- Sits between two ball bearings inside an idler wheel and takes the clamping force of its axle screw.
- Datum: outer face of the wheel's inner disc. Discs 2 mm thick lie from 0 to 2 and from 16 to 18.
- Bearings: 3 x 8 x 3 mm, flange 0.6 mm thick, inner ring 5.7 mm outside. The one at 16 to 18 is pressed in until its flange meets the disc's outer face at 18. The other slides in its disc, flange outside 0.
- Axle: M3 screw, about 500 N when tight.
- Discs and spacers may stray by 0.1 mm or so; the balls must never be squeezed sideways.
- Two per car, 2,000 cars a year.

Length is what matters here. The fixed bearing runs from 18.6 back to 15.6. If the sliding one sat home on its flange, it would end at 2.4, and the gap would be 13.2 mm. A tube of exactly that length would pull both flanges against the discs as soon as the wheel came out slightly long, and load the balls. I make it 13.4 mm, so the sliding bearing always stops about 0.2 mm short of its flange.

The outside is 5 mm, inside the 5.7 mm of the inner ring, so the tube never touches the part that turns. The bore is 3.2 mm, an easy fit on the screw.

With 0.3 mm chamfers, each end face keeps 7.2 mm², and 500 N presses on it with 70 MPa. Free-cutting brass bears that. It is drilled and parted off bar, then faced to length.

The model, in build123d:

```python
"""Distance tube. z = 0 is its end at the sliding bearing, 2.2 mm from the datum; z runs toward the fixed bearing."""

from build123d import *

STANDING = (Align.CENTER, Align.CENTER, Align.MIN)
SHEET = 2  # the wheel's discs
SPACER_L = 14
LEAD_IN = 0.3
BEARING_W = 3
FLANGE_T = 0.6
BEARING_FLOAT = 0.2  # the tube stops the sliding one this far short of its flange, more than discs and spacers stray
TUBE_D, TUBE_BORE = 5, 3.2
TUBE_L = SPACER_L + 2 * (SHEET + FLANGE_T - BEARING_W) + BEARING_FLOAT

with BuildPart() as tube:
    Cylinder(TUBE_D / 2, TUBE_L, align=STANDING)
    chamfer(tube.edges().filter_by(GeomType.CIRCLE), LEAD_IN)
    Hole(TUBE_BORE / 2)

result = tube.part
```
